This is the core of a drive wheel's hub on an electric cart. It passes torque from the axle's half shaft to a plate that the wheel is bolted to. Measure from the shaft's shoulder, outward.

- Shaft: 25 diameter, 54 long, shoulder 30 diameter.
- Key: 8 × 7 × 32, centred at 25.5, 4 deep in the shaft.
- The plate, of steel, sits from 35 to 43 and has a 45.3 hole. The wheel's disc follows to 47, with a 45.5 hole.
- A 40 mm washer on the shaft's end screw presses the part against the shoulder.
- Torque: 96 N m when the brake falls in. Wheel load: about 3.5 kN at 45, while the cart is strapped down on a trailer.
- Wet grass and mud.
- 80 a year, two a cart.

The holes in plate and wheel set the outside at 45 mm, so the boss centres both. Its length is 55, one more than the shaft. The washer therefore clamps the boss and not the shaft's end.

I turn it from S355 bar, which welds to the plate. The bore is 25.04, a sliding fit, with a 1 mm chamfer at the shoulder end. One keyway, 8.04 wide, is broached right through. Welding the plate on can draw the bore in by some hundredths, as much as its play, so bore and keyway are finished to size only after that.

Braking puts 96 N m / 12.5 mm = 7.7 kN on the key. Its straight flank in the boss is 3 × 24 mm, which gives 107 MPa. The wall left over the keyway is about 6 mm. Paint keeps the outside from rusting; the bore is masked.

The model, in build123d:

```python
"""Hub boss."""

from build123d import *

HALF_SHAFT = 25
HUB_D = 45
HUB_L = 55
KEY = {15: (5, 5, 32, 3), 20: (6, 6, 14, 3.5), 25: (8, 7, 32, 4)}  # DIN 6885: width, height, length, depth in the shaft


def turned(points):
    """A round piece from its half section, (radius, z)."""
    with BuildPart() as piece:
        with BuildSketch(Plane.XZ):
            with BuildLine():
                Polyline(*points, close=True)
            make_face()
        revolve(axis=Axis.Z)
    return piece.part


def keyed_bore(d, play=0.04):
    width, height, _, depth = KEY[d]
    Cylinder((d + play) / 2, 400, mode=Mode.SUBTRACT)
    Box(d / 2 - depth + height + 0.3, width + play, 400, align=(Align.MIN, Align.CENTER, Align.CENTER), mode=Mode.SUBTRACT)


def hub_profile():
    r, bore = HUB_D / 2, HALF_SHAFT / 2 + 0.02
    return [(bore + 1, 0), (r - 1, 0), (r, 1), (r, HUB_L - 1), (r - 1, HUB_L), (bore + 0.5, HUB_L), (bore, HUB_L - 0.5), (bore, 1)]


with BuildPart() as boss:
    add(turned(hub_profile()))
    keyed_bore(HALF_SHAFT)

result = boss.part
```
